We need the lower cover of an indoor delivery robot, 300 a year. It hides the chassis between the bumpers and a second cover above. Datum: the robot's upright axis at floor level, front toward −y.

It sits on four M4 posts at (±172, ±128) whose tops are at z 129. The cover above lands on it at z 132 and measures 494 × 496; stay inside that. The bumpers slide in underneath with their tops at z 52.5. The chassis plate inside, 444 × 466 with big round corners, lies at z 85 to 89.

Tyres 165 in diameter and 45 wide pass through at x ±190. At full bump their centres are at y −8, z 99.8. Their spring towers, 30 wide, pass through at x ±149, between y −83 and −43, and end at z 150. A 46 mm scanner head passes at (0, −180). Keep 240 × 280 open in the middle for posts and cables. Two curved sensor windows, 3 thick, close the front corners up to z 78: outside radius 139.5 about (±79, −90), from 18.2 to 73.8 degrees off the front. Floors get mopped.

A large, thin, lightly loaded cover at this volume suits vacuum-formed ABS, trimmed on a router. The 3 mm between posts and upper cover sets the sheet.

The foot is at z 54, 1.5 above the bumpers, and measures 468 × 490. From there every face leans inward on its way up, by at least 2.3 degrees, so the part leaves its mould without side pieces. The top turns in as a flat flange with four 4.5 mm holes for the posts' screws.

One cross-shaped opening serves wheels, spring towers, posts and cables. At the wheels it is 431 mm across, 3 mm outside each tyre, and 176 long. At full bump the tyre reaches y −85 at the flange's underside, so the edge at −88 clears it by nearly 3. The middle is 244 × 288. The scanner gets a 54 mm hole, 4 mm clear all round.

The window notches are open at the foot, so the windows go in from below and are bonded at their ends.

CAD program (CadQuery, mm):

```python
"""Skirt."""

import math
import cadquery as cq

WALL = 3  # vacuum-formed ABS
BASE_PLAN = (234, 245, 79, 90, 140)  # half width, half length, centre of a corner, its radius
PLAN_CORE = -60  # the profile is an offset from the plan, and is flat inside this one
SKIRT_Z = 54
SKIRT_TOP = 132
SKIRT = [(0, SKIRT_Z), (-1.2, 82, 12), (-7, 96, 12), (-8.5, SKIRT_TOP, 6), (PLAN_CORE, SKIRT_TOP)]
WINDOW_FROM = 18
WINDOW_SPAN = 56
WINDOW_TOP = 78
WHEEL_WELL, WHEEL_WELL_R = (431, 176), 15  # clear of the tyres, which swing forward as they rise to full bump
MIDDLE_WELL, WELL_R = (244, 288), 22
CLEAR = {3: 3.4, 4: 4.5, 5: 5.5, 6: 6.6}  # clearance holes, by thread


def polar(azimuth, r):
    t = math.radians(azimuth)
    return r * math.sin(t), -r * math.cos(t)


SKIRT_POSTS = [(172 * i, 128 * j) for j in (-1, 1) for i in (1, -1)]
LASER_Y = -180
LASER_WELL = 54


def outline(rows, plane):
    """A closed profile; a row's third number is the radius of its corner."""
    points = [cq.Vector(*row[:2]) for row in rows]
    path = cq.Workplane(plane)
    for k, row in enumerate(rows):
        here = points[k]
        go = path.lineTo if k else path.moveTo
        radius = row[2] if len(row) > 2 else 0
        if not radius:
            path = go(here.x, here.y)
            continue
        back = (points[k - 1] - here).normalized()
        on = (points[(k + 1) % len(rows)] - here).normalized()
        half = back.getAngle(on) / 2
        reach = radius / math.tan(half)
        start, end = here + back * reach, here + on * reach
        middle = here + (back + on).normalized() * (radius / math.sin(half) - radius)
        path = go(start.x, start.y).threePointArc((middle.x, middle.y), (end.x, end.y))
    return path.close()


def inset(rows, by):
    """An open profile moved to its left; its corners keep their centres."""
    points = [cq.Vector(*row[:2]) for row in rows]
    ways = [(b - a).normalized() for a, b in zip(points, points[1:])]
    moved = []
    for row, point, before, after in zip(rows, points, ways[:1] + ways, ways + ways[-1:]):
        point = point + cq.Vector(0, 0, 1).cross(before + after) * (by / (1 + before.dot(after)))
        radius = row[2] - by * math.copysign(1, before.cross(after).z) if len(row) > 2 else 0
        moved.append((point.x, point.y, radius))
    return moved


def shell_profile(rows, wall, past):
    """The section inside a shell's skin, wall further in, and carried on past the rim."""
    (r0, z0, _), *rest = inset(rows, wall)
    z = rows[0][1] - past
    r = r0 + (rest[0][0] - r0) * (z - z0) / (rest[0][1] - z0)
    return [(r, z, 0), *rest, (rest[-1][0], z, 0)]


def plan(sizes):
    """A rounded square of eight tangent arcs: centre, radius, first and last angle of each."""
    a, b, x, y, r = sizes
    side = (y * y + (a - x) ** 2 - r * r) / (2 * (a - x - r))
    end = (x * x + (b - y) ** 2 - r * r) / (2 * (b - y - r))
    first = math.degrees(math.asin(y / (side - r)))
    last = 90 - math.degrees(math.asin(x / (end - r)))
    half = [
        (a - side, 0, side, -first, first),
        (x, y, r, first, last),
        (0, b - end, end, last, 180 - last),
        (-x, y, r, 180 - last, 180 - first),
    ]
    return half + [(-u, -v, radius, s + 180, t + 180) for u, v, radius, s, t in half]


def plan_skin(sizes, rows, wall=0, past=0):
    """The solid inside a shell whose profile runs round a rounded square."""
    profile = shell_profile(rows, wall, past)
    sectors, core = [], []
    for x, y, radius, first, last in plan(sizes):
        c, s = math.cos(math.radians(first)), math.sin(math.radians(first))
        section = outline(
            [(radius + d, z, r) for d, z, r in profile],
            cq.Plane(origin=(x, y, 0), xDir=(c, s, 0), normal=(s, -c, 0)),
        )
        sectors.append(section.revolve(last - first, (0, 0, 0), (0, 1, 0)).val())
        # the core's straight sides stay between the skin and the inner ends of the sectors
        reach = radius + PLAN_CORE + 40
        core.append((x + reach * c, y + reach * s))
    low, high = profile[0][1], profile[-2][1]
    middle = cq.Workplane("XY", origin=(0, 0, low)).polyline(core).close().extrude(high - low)
    return cq.Workplane(obj=middle.val().fuse(*sectors).clean())


def base_wells(low, high):
    """The opening for wheels, spring towers, posts and cables."""
    x, y, u, v = WHEEL_WELL[0] / 2, WHEEL_WELL[1] / 2, MIDDLE_WELL[0] / 2, MIDDLE_WELL[1] / 2
    half = [(u, -v, WELL_R), (u, -y, 10), (x, -y, WHEEL_WELL_R), (x, y, WHEEL_WELL_R), (u, y, 10), (u, v, WELL_R)]
    rows = half + [(-p, -q, r) for p, q, r in half]
    return outline(rows, cq.Plane.XY(origin=(0, 0, low))).extrude(high - low)


def window_notch(low, high):
    ends = (WINDOW_FROM, WINDOW_FROM + WINDOW_SPAN)
    rows = [(*polar(ends[0], 120), 6), polar(ends[0], 180), polar(ends[1], 180), (*polar(ends[1], 120), 6), (*polar(sum(ends) / 2, 124), 60)]
    return outline(rows, cq.Plane.XY(origin=(BASE_PLAN[2], -BASE_PLAN[3], low))).extrude(high - low)


low, high = SKIRT_TOP - WALL - 2, SKIRT_TOP + 1
top = cq.Workplane("XY", origin=(0, 0, low))
laser_well = top.center(0, LASER_Y).circle(LASER_WELL / 2).extrude(high - low)
post_holes = (
    cq.Workplane("XY", origin=(0, 0, low))
    .pushPoints(SKIRT_POSTS)
    .circle(CLEAR[4] / 2)
    .extrude(high - low)
)
window = window_notch(SKIRT_Z - 1, WINDOW_TOP)

skirt = (
    plan_skin(BASE_PLAN, SKIRT)
    .cut(plan_skin(BASE_PLAN, SKIRT, WALL, 1))
    .cut(base_wells(low, high))
    .cut(laser_well)
    .cut(post_holes)
    .cut(window)
    .cut(window.mirror("YZ"))
)

result = skirt
```
